This part clamps a valve's 23 mm diaphragms, which dome upward by 0.6 mm, and carries its actuator. The clamping face is the datum. Below it, the body's land touches only from 20 to 21 mm diameter, on a nose 23 mm across. The body's boss begins 2.2 mm down and has two slots 5 mm wide, open from 11.54 mm radius outward and straight to 5.2 mm down. An M27 x 1 nut surrounds the part and presses down at 3.9 mm above the face with up to 15 kN; its top opening is 19.8 mm across. The diaphragm must not be twisted as that nut turns. A 9.92 mm button slides on the axis. The actuator has an M16 x 1 socket from 9.4 to 16.8 mm, with a leak hole at 15.7 mm, and pulls upward with 260 N. 5,000 a year.

Turned from 316. Pilot, clamping face and the 10 mm button bore are cut in one chucking, so the button stays square to the diaphragm.

The face is flat and pinches on the land alone. Inside 20 mm it rises as a cone, 1 mm high at the bore, which gives the dome room to lift. The 23.08 mm pilot reaches 1.8 mm down, short of the boss, so the face seats first.

Two keys, 4.8 mm wide and 3 mm long, hang below the pilot and enter the body's slots, so the nut cannot turn the bonnet on the foils. The 25.7 mm flange takes the nut's load and passes inside its thread.

The M16 x 1 neck ends at 16.8 mm, where it meets the socket's floor. A 1 mm cross hole at 15.5 mm leads gas from a cracked diaphragm to the leak hole.

The model, in CadQuery:

```python
"""Bonnet. Its clamping face is flat, and pinches the diaphragms on the sealing land alone."""

import cadquery as cq

BREAK = 0.3  # chamfer on plain edges
LEAD = 0.75  # chamfer at the start of a thread
PLAY = 0.08  # on the diameter of steel pieces that slide or spigot
RELIEF = 2
RELIEF_UNDER = 1.5
KEY_W = 5
BEAD_Z = 34
CHAMBER_D = 20
FOIL_D, FOIL_T, PLIES = 23, 0.1, 2  # a sealing ply and a backing ply
BUTTON_D = 10
BONNET_D, SHOULDER_Z = 19.6, 8.1
FLANGE_D, FLANGE_TOP, PILOT_L = 25.7, 3.9, 1.8
KEY_L, KEY_GAP, KEY_PLAY, PILOT_MOUTH = 3, 23.3, 0.2, 23.5  # two keys stand below the pilot
NECK_THREAD = 16  # M16 x 1
DOME_ROOM, WEEP_D, WEEP_DROP = 1, 1, 1.3
HOUSING_Z = 43.6
SOCKET_H = 7.4
BONNET_Z = BEAD_Z + PLIES * FOIL_T
BONNET_H = HOUSING_Z + SOCKET_H - BONNET_Z
PILOT_BORE, KEY_Z = FOIL_D + PLAY, -PILOT_L - KEY_L


def half_section(*corners):
    """The section of a turned piece, from (diameter, height) corners."""
    return cq.Workplane("XZ").polyline([(d / 2, z) for d, z in corners]).close()


nose_d, nose_z = NECK_THREAD - RELIEF_UNDER, BONNET_H - RELIEF
bonnet = half_section(
    (BUTTON_D, DOME_ROOM), (CHAMBER_D, 0), (PILOT_BORE, 0),
    (PILOT_BORE, BREAK - PILOT_L), (PILOT_MOUTH, -PILOT_L), (PILOT_MOUTH, KEY_Z),
    (FLANGE_D, KEY_Z), (FLANGE_D, FLANGE_TOP - BREAK), (FLANGE_D - 2 * BREAK, FLANGE_TOP),
    (BONNET_D, FLANGE_TOP), (BONNET_D, SHOULDER_Z - BREAK), (BONNET_D - 2 * BREAK, SHOULDER_Z),
    (nose_d, SHOULDER_Z), (nose_d, SHOULDER_Z + RELIEF),
    (NECK_THREAD, SHOULDER_Z + RELIEF), (NECK_THREAD, nose_z - LEAD), (nose_d, nose_z),
    (nose_d, BONNET_H), (BUTTON_D + 2 * BREAK, BONNET_H), (BUTTON_D, BONNET_H - BREAK),
).revolve(360, (0, 0, 0), (0, 1, 0))

# the skirt is cut back to two keys
skirt = (
    cq.Workplane("XY", origin=(0, 0, KEY_Z))
    .circle(FLANGE_D)
    .rarray(KEY_GAP + KEY_W, 1, 2, 1)
    .rect(KEY_W, KEY_W - KEY_PLAY)
    .extrude(KEY_L)
)

# leads a leak to the actuator's leak hole
weep = (
    cq.Workplane("YZ", origin=(0, 0, BONNET_H - WEEP_DROP))
    .circle(WEEP_D / 2)
    .extrude(FLANGE_D, both=True)
)

result = bonnet.cut(skirt).cut(weep)
```
